This part lies between the carrying tongue of a table tennis robot and the table top, which it must neither mark nor slip on.

Datum: centre of the tongue's round end, on its underside; z up, y toward the robot.

- The tongue is 91 mm wide with a round end of 45.5 mm radius. At y 53 it steps down past the table's edge, with a 6 mm inside radius that must stay clear.
- Three 5 mm holes at radius 24 (30, 150 and 270 degrees) go through a 3 mm floor. Above it they widen to 6.4 mm and are free up to z 7.
- The table's face lies 7.5 mm below the tongue.
- The robot weighs 69 N. When somebody leans on it, one side edge takes 300 N.
- It must go on without glue and be replaceable.
- Indoor use; 3,000 a year.

Grip without marks calls for a soft face, and TPE can be moulded with its own fixings. The pad is 7.5 mm thick and 106 mm wide. It stands 7.5 mm out beyond the tongue at the sides and round the end, so the hard edge never meets the table. It does not widen the base against tipping: the overhang is soft, with nothing stiff above it, and bends up under load, so the robot tips about the tongue's own edge, 45.5 mm from the middle. It ends at y 47, where the tongue's inside radius begins.

Solid, the pad would be 7.5 mm thick throughout and would sink. A 4 mm deep pocket on top and a groove of the same depth underneath leave walls of about 3 to 4 mm.

Three studs, 5.4 mm across, press into the 5 mm holes. Each has a barb that opens above the 3 mm floor, and a 2 mm hole through its middle lets it squeeze on the way in. They end at z 5.5, inside the free height. The pad's edges are rounded by 2 mm below and 3 mm above.

The part in build123d (millimetres):

```python
"""Tongue pad."""

from math import acos, cos, radians, sin, tan
from build123d import *

DRAFT = 0.6
SOFT_GRIP = 0.4
TONGUE_HALF = 45.5
TONGUE_REACH = 71
PAD_EDGE = 3
PAD_R = 53
PAD_THICK = 7.5
TONGUE_PEGS = [(24 * cos(radians(a)), 24 * sin(radians(a))) for a in (30, 150, 270)]
TONGUE_PEG = 5
PEG_FLOOR = 3
BARB = 0.25


def spot(axis, u, v, w):
    """A point at (u, v) across the axis and w along it."""
    return Vector(*{"x": (w, u, v), "y": (u, w, v), "z": (u, v, w)}[axis])


def lean(height, draft=DRAFT):
    return height * tan(radians(draft))


def sketch(corners, axis="z", at=0, inset=0):
    """A face through corners (u, v) or (u, v, radius), drawn in by inset."""
    points = [Vector(c[0], c[1]) for c in corners]
    hand = 1 if sum(a.cross(b).Z for a, b in zip(points, points[1:] + points[:1])) > 0 else -1
    turns = []
    for k, corner in enumerate(corners):
        come, go = (points[k] - points[k - 1]).normalized(), (points[(k + 1) % len(points)] - points[k]).normalized()
        tip = points[k] + Vector(0, 0, hand).cross(come + go) * inset / (1 + come.dot(go))
        if len(corner) > 2 and corner[2]:
            r, half = max(corner[2] - inset * (1 if come.cross(go).Z * hand > 0 else -1), 0.3), acos(come.dot(go)) / 2
            turn = [tip - come * r * tan(half), tip + (go - come).normalized() * (r / cos(half) - r), tip + go * r * tan(half)]
        else:
            turn = [tip]
        turns.append([spot(axis, p.X, p.Y, at) for p in turn])
    edges = []
    for turn, after in zip(turns, turns[1:] + turns[:1]):
        edges += [Edge.make_three_point_arc(*turn)] if len(turn) == 3 else []
        edges += [Edge.make_line(turn[-1], after[0])] if (turn[-1] - after[0]).length > 1e-5 else []
    return Face(Wire(edges))


def block(axis, start, end, corners, draft=DRAFT, inset=0):
    """The outline drawn along the axis, narrowing from start to end by the draft."""
    if not draft:
        return Solid.extrude(sketch(corners, axis, start, inset), spot(axis, 0, 0, end - start))
    faces = sketch(corners, axis, start, inset), sketch(corners, axis, end, inset + lean(abs(end - start), draft))
    return Solid.make_loft([face.outer_wire() for face in faces], ruled=True)


def boss(axis, at, start, end, d, draft=DRAFT):
    """A round boss or core pin of diameter d at start, which widens toward end."""
    plane, height = Plane(spot(axis, *at, start), z_dir=spot(axis, 0, 0, end - start)), abs(end - start)
    return Solid.make_cone(d / 2, d / 2 + lean(height, draft), height, plane) if draft else Solid.make_cylinder(d / 2, height, plane)


def hole(axis, at, start, end, d):
    return boss(axis, at, start, end, d, 0)


def turned(profile, start=0, sweep=360):
    """The profile (radius, height) revolved about z."""
    return Solid.revolve(sketch(profile, "y"), sweep, Axis.Z).rotate(Axis.Z, start)


def join(*solids):
    add(list(solids))


def cut(*solids):
    add(list(solids), mode=Mode.SUBTRACT)


def tongue_outline(half, back):
    return [(-half, back), (-half, -TONGUE_REACH - half, half), (half, -TONGUE_REACH - half, half), (half, back)]


r = (TONGUE_PEG + SOFT_GRIP) / 2
stud = turned([(0, 0), (r, 0), (r, PEG_FLOOR), (r + BARB, PEG_FLOOR + 0.3), (r - 0.5, PEG_FLOOR + 2.5), (0, PEG_FLOOR + 2.5)])
with BuildPart() as part:
    join(Pos(0, TONGUE_REACH) * block("z", 0, -PAD_THICK, tongue_outline(PAD_R, -24), 2))
    fillet(part.edges().group_by(Axis.Z)[0], 2)
    fillet(part.edges().group_by(Axis.Z)[-1], PAD_EDGE)
    cut(Pos(0, TONGUE_REACH) * block("z", 0, 3.5 - PAD_THICK, tongue_outline(TONGUE_HALF - 3, -35), 2))  # cored, with barbed pegs
    groove = block("z", -PAD_THICK, -3.5, tongue_outline(PAD_R - 3.5, -27.5), 3).cut(block("z", -3, -PAD_THICK - 1, tongue_outline(TONGUE_HALF + 0.8, -32), 3))
    cut(Pos(0, TONGUE_REACH) * groove)
    join(*[boss("z", at, 0, 3 - PAD_THICK, 8, 2) for at in TONGUE_PEGS], *[Pos(*at) * stud for at in TONGUE_PEGS])
    cut(*[hole("z", at, PEG_FLOOR + 2.5, 3.5 - PAD_THICK, 2) for at in TONGUE_PEGS])

result = part.part
```
